The wrist hangs at the tip of a palletizing arm and carries the tool's drive. Datum: its pivot, x to the rear, z up, y along the pivot.

- Forearm hub: Ø78, 80.6 mm wide with its guard rings. A Ø25 shaft passes through, held each side by a flanged cap with an Ø35 spigot and four M6 on a 50 mm circle.
- Tool axis: vertical at x = -168. The reducer seats from below at z = -99, over a 3 mm ring, with an Ø66 spigot and eight M5 on a 90 mm circle. The 60 mm servo seats from above at z = -78, with an Ø50 pilot and four M5 on a 70 mm circle.
- Levelling rod: on an Ø20 pin at x = -131, z = 131, beside a face at y = -84, and clamped by an Ø30 washer at y = -61; 2.5 kN either way.
- Load: 25 kg, up to 250 mm under the tool face at z = -153.
- If the rod is off, a 28 × 22 × 16 mm buffer must land on the forearm's top.
- Fittings: on the far side at y = 56, a cable post on two M4 at x = -127 and -109, z = -60, and the tool's bracket on two M5 at x = -107 and -89, z = -85. An M5 earth screw from above at x = -88, y = 5, z = -68. A reamed Ø6 hole in the front at z = -84, for the gauge that sets the tool axis's zero.
- Weight here costs speed. 300 a year.

Everything here is swung at full reach, so I use A356. The shape joins a fork, a cup and an ear in three directions, which suits one sand casting laid on its side with a core between the cheeks.

Two 15 mm cheeks stand 82 mm apart, 0.7 mm clear of the rings on each side. A sand casting can be 1 mm out there, so a ring could rub on faces left as cast. Each cheek is therefore cast with an Ø70 pad round the pivot, 3 mm proud on the inside, which stays within the cheek's edge. A long end mill comes in from the open rear and takes all within Ø82 back to the 82 mm, so the whole ring faces milled metal or has more room. Their pivot bosses are milled to 116 mm overall and bored Ø35 for the caps.

The cup they run into is Ø114. Reducer and servo sit on opposite faces of one 21 mm floor, and a bored Ø66 recess and Ø50 hole keep them on one axis. The servo's face is milled as a 66 mm square with 8 mm corners, at the bottom of a 68 mm square pocket, and clears the servo by 3 mm a side. A round face would have to be Ø84 to take the servo's corners, and would run over 8 mm under the pocket's flat walls, where a plain end mill can't reach. A web joins the cheeks behind the cup.

Only the near cheek rises to the ear, because the rod pulls on that side. A large window lightens it and leaves a frame between pivot, cup and ear. The pin's hole is reamed. A small lug inside that cheek holds the buffer, square to the forearm's top.

CAD program (CadQuery, mm):

```python
"""Wrist."""

import math
import cadquery as cq

UP, DOWN, NEAR, FAR, REAR, FRONT = (0, 0, 1), (0, 0, -1), (0, -1, 0), (0, 1, 0), (1, 0, 0), (-1, 0, 0)
PITCH = {4: 0.7, 5: 0.8, 6: 1}
DRAFT, STOCK, CAST_FILLET, LEAD_IN, DRILL_POINT = 1.5, 3, 4, 0.5, 140
CENTRE = [(0, 0)]


class Holes:
    def __init__(self, plane, points, d, depth, thread=0, reamed=False):
        self.plane, self.points, self.d, self.depth = plane, points, d, depth
        self.thread, self.reamed = thread, reamed


class Seat:
    def __init__(self, plane, d, depth=0, fit=False):
        self.plane, self.d, self.depth, self.fit = plane, d, depth, fit


def facing(way, x=0, y=0, z=0):
    return cq.Plane((x, y, z), FAR if way[0] else REAR, way)


def side_plane(way, y, at=(0, 0)):
    return facing(way, at[0], y, at[1])


def circle_of(count, pcd, start=0):
    angles = [math.radians(start + 360 * k / count) for k in range(count)]
    return [(pcd / 2 * math.cos(a), pcd / 2 * math.sin(a)) for a in angles]


def tapped(plane, points, m, length):
    return Holes(plane, points, m, length + 3 * PITCH[m], length)


FAN_FRONT = (-131, 131)
J4_X = -168
B6804_BORE = 20
WRIST_SEAL_BORE = 35
SERVO_60_PILOT, SERVO_60_PCD = 50, 70
WRIST_CAP_POINTS = circle_of(4, 50)
POST_POINTS = [(-9, 0), (9, 0)]
ZERO_PIN = 6  # each axis has a pair of reamed holes of this size, which line up at its zero
FAN_OUT = -84
PIN_BOSS_Y = -61
PIN_BOSS_FACE = Seat(side_plane(NEAR, FAN_OUT, FAN_FRONT), 57)
PIN_BOSS_HOLE = Holes(PIN_BOSS_FACE.plane, CENTRE, B6804_BORE, 28, reamed=True)
WRIST_GAP, WRIST_CHEEK, WRIST_FORK, CUP_R, CUP_TOP, CUP_SOLE, J4_MOTOR_Z = 41, 56, 58, 57, -52, -99, -78
WRIST_NEAR = [(-205, -92, 4), (-76, -92, 8), (62, -8, 39), (-165, 214, 33), (-167, 60, 200), (-204, -25, 100)]
WRIST_WINDOW = [(-132, 62, 6), (-73, 83, 10), (-37, 48, 10), (-44, 8, 30), (-84, -30, 100), (-136, -46, 14)]
WRIST_FAR = [(-172, -92, 4), (-66, -92, 8), (66, -6, 39), (-16, 58, 39), (-72, -40, 100), (-172, -54, 4)]
WRIST_WEB = [(-168, -91, 3), (-72, -91, 4), (-52, -77, 3), (-60, -68, 3), (-168, -68, 3)]
WRIST_FORK_FACES = [Seat(side_plane(way, way[1] * WRIST_FORK), 72) for way in (NEAR, FAR)]
WRIST_GAP_FACES = [Seat(side_plane(way, -way[1] * WRIST_GAP), 82) for way in (NEAR, FAR)]  # inside the cheeks, beside the forearm's guard rings
WRIST_FORK_BORES = [Seat(face.plane, WRIST_SEAL_BORE, 19, True) for face in WRIST_FORK_FACES]
WRIST_FORK_HOLES = [tapped(face.plane, WRIST_CAP_POINTS, 6, 19) for face in WRIST_FORK_FACES]
EAR_RECESS = Seat(side_plane(FAR, -WRIST_GAP, FAN_FRONT), 36, -PIN_BOSS_Y - WRIST_GAP)
EAR_LUG, EAR_LUG_Y = [(-135, 66, 3), (-109, 73, 2), (-123, 99, 2), (-135, 92, 4)], -15  # it stands behind the buffer, square to the forearm's top, and lets the J4 motor pass
EAR_BUFFER_HOLE = tapped(cq.Plane((-116, -27, 86), (-7, 0, 13), (13, 0, 7)), CENTRE, 6, 10)
CUP_FACE = Seat(facing(DOWN, J4_X, 0, CUP_SOLE), 120)
CUP_PILOT, CUP_BORE = Seat(CUP_FACE.plane, 66, 5, True), Seat(facing(DOWN, J4_X, 0, CUP_SOLE + 5), SERVO_60_PILOT, 20, True)
J4_RING_POINTS = circle_of(8, 90, 22.5)
CUP_HOLES = tapped(CUP_FACE.plane, J4_RING_POINTS, 5, 12)
CUP_ZERO_HOLE = Holes(facing(FRONT, J4_X - CUP_R, 0, -84), CENTRE, ZERO_PIN, 8, reamed=True)  # for the tool axis's zero: a gauge with two pins joins it to a like hole in the turning tool flange under the reducer
J4_MOTOR_HOLES = tapped(facing(UP, J4_X, 0, J4_MOTOR_Z), circle_of(4, SERVO_60_PCD, 45), 5, 10)
WRIST_POST = tapped(cq.Plane((-118, WRIST_CHEEK, -60), FRONT, FAR), POST_POINTS, 4, 8)
WRIST_EARTH = tapped(facing(UP, -88, 5, WRIST_WEB[-1][1]), CENTRE, 5, 10)
TOOL_BRACKET_HOLES = tapped(side_plane(FAR, WRIST_CHEEK, (-98, -85)), [(-9, 0), (9, 0)], 5, 10)


def outline(sketch, corners):
    """Draws a closed line with (u, v, radius) corners; a radius shrinks where its sides are too short for it."""
    points = [cq.Vector(c[0], c[1]) for c in corners]
    count = len(points)
    ways = [((points[k - 1] - p).normalized(), (points[(k + 1) % count] - p).normalized()) for k, p in enumerate(points)]
    halves = [a.getAngle(b) / 2 for a, b in ways]
    wanted = [c[2] / math.tan(h) for c, h in zip(corners, halves)]
    room = [0.96 * (points[k] - points[k - 1]).Length / (wanted[k] + wanted[k - 1]) for k in range(count)]
    arcs = []
    for k, (p, (a, b), h) in enumerate(zip(points, ways, halves)):
        t = wanted[k] * min(1, room[k], room[(k + 1) % count])
        middle = p + (a + b).normalized() * (t * (1 - math.sin(h)) / math.cos(h))
        arcs.append([(v.x, v.y) for v in (p + a * t, middle, p + b * t)])
    sketch = sketch.moveTo(*arcs[-1][2])
    for start, middle, end in arcs:
        sketch = sketch.lineTo(*start).threePointArc(middle, end)
    return sketch.close()


def sideways(corners, y0, y1, draft=DRAFT):
    """An (x, z) outline drawn from y0 to y1 with draft."""
    return outline(cq.Workplane("XZ", origin=(0, y0, 0)), corners).extrude(y0 - y1, taper=draft)


def boss(r, y0, y1, at=(0, 0)):
    """A round boss drawn from y0 to y1 with draft."""
    return cq.Workplane("XZ", origin=(at[0], y0, at[1])).circle(r).extrude(y0 - y1, taper=DRAFT)


def cup_plane(z):
    return cq.Workplane("XY", origin=(J4_X, 0, z))


def blend(casting, shape, at, reach, r=CAST_FILLET):
    """Joins a shape to the casting, and fillets the inside corners where the two meet, within reach of a point."""
    x, y, z = at
    meeting = cq.selectors.BoxSelector(
        (x - reach, y - 0.5, z - reach), (x + reach, y + 0.5, z + reach), boundingbox=True
    )
    return casting.union(shape).edges(meeting).fillet(r)


def revolved(profile):
    """A turned tool from (diameter, z) points."""
    points = [(d / 2, z) for d, z in profile]
    return cq.Workplane("XZ").polyline(points).close().revolve(360, (0, 0, 0), (0, 1, 0)).val()


def drill_size(holes):
    return round(holes.d - PITCH[holes.d] + 0.01, 1) if holes.thread else holes.d - 0.3


def drill(piece, *patterns):
    """Drills, taps and reams the piece."""
    for h in patterns:
        core, depth, wide = drill_size(h), h.depth + h.reamed, h.thread or h.depth
        tip = -depth - core / 2 / math.tan(math.radians(DRILL_POINT / 2))
        tool = revolved([(0, 1), (h.d, 1), (h.d, -wide), (core, -wide), (core, -depth), (0, tip)])
        piece = piece.cut(cq.Workplane(h.plane).pushPoints(h.points).eachpoint(lambda at: tool.moved(at), True))
    return piece


def mill(piece, *seats):
    """Faces and bores the piece; a fitting bore gets a lead-in."""
    over = STOCK + 2
    for s in seats:
        if s.fit:
            mouth = s.d + 2 * LEAD_IN
            tool = revolved([(0, -s.depth), (s.d, -s.depth), (s.d, -LEAD_IN), (mouth, 0), (mouth, over), (0, over)])
        else:
            tool = revolved([(0, -s.depth), (s.d, -s.depth), (s.d, over), (0, over)])
        piece = piece.cut(cq.Workplane(obj=tool.moved(cq.Location(s.plane))))
    return piece


def wrist_skin():
    wrist = sideways(WRIST_NEAR, -WRIST_GAP, -WRIST_CHEEK)
    wrist = wrist.cut(sideways(WRIST_WINDOW, -WRIST_CHEEK - 1, -WRIST_GAP + 1))
    wrist = wrist.faces("<Y").edges().fillet(3)

    # the cheek's front wraps round the cup
    front = cup_plane(CUP_SOLE).moveTo(-50, 0).rect(100, 200).extrude(100 - CUP_SOLE)
    wrist = wrist.cut(front.cut(cup_plane(CUP_SOLE).circle(CUP_R).extrude(100 - CUP_SOLE)))

    lug = sideways(EAR_LUG, -WRIST_GAP - 1, EAR_LUG_Y, draft=0)
    wrist = blend(wrist, lug, (-122, -WRIST_GAP, 82.5), 17.5, 2)

    wrist = wrist.union(sideways(WRIST_FAR, WRIST_GAP, WRIST_CHEEK).faces(">Y").edges().fillet(3))
    wrist = wrist.union(sideways(WRIST_WEB, -WRIST_GAP - 2, WRIST_GAP + 2, draft=0))

    # the cup and its pocket for the J4 motor
    wrist = wrist.union(
        cup_plane(CUP_SOLE + 6).circle(CUP_R).extrude(CUP_TOP - CUP_SOLE - 6).faces(">Z").edges().fillet(4)
    )
    wrist = wrist.union(cup_plane(CUP_SOLE - STOCK).circle(CUP_R - 2).extrude(STOCK + 7))
    wrist = wrist.cut(
        cup_plane(CUP_TOP + 1)
        .placeSketch(cq.Sketch().rect(68, 68).vertices().fillet(8))
        .extrude(J4_MOTOR_Z + STOCK - CUP_TOP - 1, taper=DRAFT)
    )

    for side in (-1, 1):
        fork = boss(33, side * (WRIST_CHEEK - 1), side * (WRIST_FORK + STOCK))
        wrist = blend(wrist, fork, (0, side * WRIST_CHEEK, 0), 33.5)

    x, z = FAN_FRONT
    pin_boss = boss(26, 1 - WRIST_CHEEK, -70, FAN_FRONT).faces("<Y").edges().fillet(3)
    wrist = blend(wrist, pin_boss, (x, -WRIST_CHEEK, z), 27)
    wrist = blend(wrist, boss(21, -69, FAN_OUT - STOCK, FAN_FRONT), (x, -70, z), 22)

    # stock for the faces inside the cheeks
    for side in (-1, 1):
        wrist = wrist.union(boss(35, side * (WRIST_GAP + 1), side * (WRIST_GAP - STOCK)))
    return wrist


def make_wrist():
    wrist = mill(
        wrist_skin(), *WRIST_FORK_FACES, *WRIST_GAP_FACES, *WRIST_FORK_BORES,
        PIN_BOSS_FACE, EAR_RECESS, CUP_FACE, CUP_PILOT, CUP_BORE,
    )
    # the J4 motor's face is within the cast pocket's walls, so that a plain end mill reaches it
    wrist = wrist.cut(cup_plane(J4_MOTOR_Z).rect(66, 66).extrude(STOCK + 2).edges("|Z").fillet(8))
    return drill(
        wrist, *WRIST_FORK_HOLES, PIN_BOSS_HOLE, EAR_BUFFER_HOLE, CUP_HOLES, CUP_ZERO_HOLE,
        J4_MOTOR_HOLES, TOOL_BRACKET_HOLES, WRIST_POST, WRIST_EARTH,
    )


result = make_wrist()
```
